A 30 mm hardened pin carries a robot's rear casters. Its rear end sits in a 6 mm bulkhead of S355 and pushes upward there with up to 35 kN. That is too much pressure for so thin a plate, and a thicker bulkhead would be wasted weight elsewhere. Please design a local reinforcement for its rear face.

Seen from the pin's axis, the flange of a battery connector starts 29 mm above. The battery's front stops 8 mm behind the bulkhead's rear face. The pin may end flush with your part; its last 2 mm taper and carry nothing. The seat has to line up with the pin's other support, 93 mm ahead of the bulkhead's front face. The quantity is 120 a year.

On the bulkhead alone the pin would press with 35,000/(30 × 6) = 194 MPa. A second 6 mm of S355 makes the seat 12 mm long, of which the pin's taper leaves 10 mm to bear. That brings the pressure down to 35,000/(30 × 10) = 117 MPa, so a plain ring of the same plate is enough, laser-cut and welded on.

The 6 mm also suits the room: 2 mm stay free in front of the battery. The outside diameter is 50 mm. That gives a wall of 10 mm round the pin and leaves 4 mm below the connector's flange for the weld.

The 30 mm seat is bored after welding, through ring and bulkhead together and in line with the front support. Two separately finished holes would never share the load evenly. A ring cut to 30 mm would leave nothing to bore, so the laser cuts its hole to 27 mm, which leaves 1.5 mm all round for the boring tool. The bulkhead needs the same 27 mm hole before welding; that is asked of its designer.

The part in FreeCAD (millimetres):

```python
"""Beam boss. Doubles the bulkhead where the pin of the rear casters' balance beam bears on it. Drawn as the laser cuts it; the hole is bored to 30 after welding, together with the bulkhead's."""

import FreeCAD as App
import Part
from FreeCAD import Vector

PLATE = 6
PIVOT_D = 30
BORE_STOCK = 3  # on the diameter, for boring after welding
BOSS_D = 50

boss = Part.makeCylinder(BOSS_D / 2, PLATE)
hole = Part.makeCylinder((PIVOT_D - BORE_STOCK) / 2, PLATE + 2, Vector(0, 0, -1))

result = boss.cut(hole)
Part.show(result)
```
